A track roller turns on two ball bearings round an axle that stands still.

What it meets, measured from the roller's middle:
- two sealed bearings, 20 × 47 × 14 mm, with 42 mm between them, pressed on; their inner rings are 28.6 mm outside;
- two beam cheeks, 4 mm thick and 102 mm apart inside, each with a 13.5 mm hole for an M12 × 25 bolt. The cheeks can spring inward by 0.25 mm each.

The roller may take 5.9 kN at its middle when the machine drops onto a stone. The axle must drop in between the cheeks from below and come out the same way for a bearing change. It works in mud and water. The maker needs 900 a year.

The axle has to enter between the cheeks, so nothing may stick out of its ends. I make it 101.5 mm long and tap both ends M12; the bolts then pull the cheeks onto its faces and stop it turning.

It is turned from C45 and ground between centres, which keeps both 20.01 mm seats in line for a light press fit. A 25 mm collar, 42 mm long, spaces the bearings. It bears on their inner rings and stays below the rings' 28.6 mm, clear of the seals.

The tapped holes reach under the bearings, so the weak section is a 20 mm shaft with a 12 mm hole. With half the load at each bearing, 23 mm in from the cheek, the stress is 2,950 × 23 / 684 = 99 MPa, which C45 carries easily. The thread runs 26 mm deep, more than the bolt can reach. Small chamfers lead the bearings on.

CAD program (OpenSCAD, mm):

```openscad
/* Wheel axle. */

$fn = 96;

M12 = 12;
PITCH = 1.75;  // of M12
B6204 = [20, 47, 14];
SEAT_OVER = 0.01;
LEAD = 0.5;  // lead-in chamfer
BOLT_PLAY = 0.25;
// depth of the thread in a shaft's end, and of its hole
END_TAP = 26;
END_DRILL = 32;
WHEEL_SPAN = 42;
AXLE_COLLAR_D = 25;
BEAM_W = 110;
BEAM_T = 4;

BEAM_IN = BEAM_W - 2 * BEAM_T;
AXLE_L = BEAM_IN - 2 * BOLT_PLAY;

half = AXLE_L / 2;
collar = WHEEL_SPAN / 2;
seat = B6204[0] + SEAT_OVER;
eps = 0.01;

// The tapped hole in a shaft's end at z = 0, going up into the shaft.
module end_hole(d, pitch) {
    core = (d - pitch) / 2;
    rotate_extrude()
        polygon([
            [0, -eps],
            [d / 2, -eps],
            [d / 2, END_TAP],
            [core, END_TAP],
            [core, END_DRILL],
            [0, END_DRILL + 0.6 * core]
        ]);
}

// The turned outside, with a chamfer on the rim of both ends.
module shaft() {
    rotate_extrude()
        polygon([
            [0, -half],
            [seat / 2 - LEAD, -half],
            [seat / 2, -half + LEAD],
            [seat / 2, -collar],
            [AXLE_COLLAR_D / 2, -collar],
            [AXLE_COLLAR_D / 2, collar],
            [seat / 2, collar],
            [seat / 2, half - LEAD],
            [seat / 2 - LEAD, half],
            [0, half]
        ]);
}

difference() {
    shaft();
    for (side = [0, 1])
        mirror([0, 0, side])
            translate([0, 0, -half])
                end_hole(M12, PITCH);
}
```
